We need a tie between the two front landing legs of a 125 kg drone, so that they don't spread on touchdown. Measure from the middle of the tie. At its height the legs' axes are 225 mm to either side, and each leg is a 28 mm tube. A clamp on each leg offers a round 18 mm socket that opens 50 mm from the leg's axis, crossed by an M4 bolt 37 mm from that axis. A 170 g lamp hangs from the tie on two loop clips for an 18 mm bar, 14 mm either side of the middle. A hard landing with a sideways scrape pulls on the tie with up to 1.3 kN. It lives outdoors among chemicals and gets kicked. Volume is 20,000 a year.

Sockets and clips both ask for a round 18 mm bar, so this is a length of tube, sawn and cross-drilled. 6061-T6 is light and is stocked as tube.

The wall is 1.5 mm. At the bolt holes 65 mm² of metal remains, so 1.3 kN gives 20 MPa. The bolt presses on the two walls with 1,300 / (2 × 4 × 1.5) = 108 MPa, which sets the wall more than the pull does.

The bar is 412 mm long. Each end stops 19 mm from the leg's axis, about 5 mm short of the leg's surface, so a long bar or a leaning leg doesn't jam. That leaves 31 mm inside the socket. The 4.2 mm holes are 188 mm from the middle and 18 mm from the ends, so the bolt can't tear out.

The part in OpenSCAD (millimetres):

```openscad
// Front crossbar.

$fn = 96;

// Front end
z = 635;
tilt = 8;
foot = [274, -487, -18.4];
crossbar_z = 367;

PIVOT_X = 255;
FRAME_H = 60;
WALL_X = -60;
CROSSBEAM_Y = 18;
BEAM_X = PIVOT_X + WALL_X;  // outer face of a side beam
CROSSBAR_D = 18;
CROSSBAR_WALL = 1.5;
TEE_SEAT = 19;
TEE_BOLT_X = 37;
TEE_BOLT_D = 4.2;
eps = 1;

// The leg's centre line runs from its socket in the end frame to the foot.
top_z = z - CROSSBEAM_Y * sin(tilt) - FRAME_H / 2 * cos(tilt);

// On the leg's axis at the crossbar
tee_x = BEAM_X + (foot.x - BEAM_X) * (crossbar_z - top_z) / (foot.z - top_z);
crossbar_half = tee_x - TEE_SEAT;

module crossbar_holes() {
    for (side = [-1, 1])
        translate([0, 0, side * (tee_x - TEE_BOLT_X)])
            rotate([0, 90, 0])
                cylinder(d = TEE_BOLT_D, h = CROSSBAR_D + 2 * eps, center = true);
}

difference() {
    cylinder(d = CROSSBAR_D, h = 2 * crossbar_half, center = true);
    cylinder(d = CROSSBAR_D - 2 * CROSSBAR_WALL, h = 2 * (crossbar_half + eps), center = true);
    crossbar_holes();
}
```
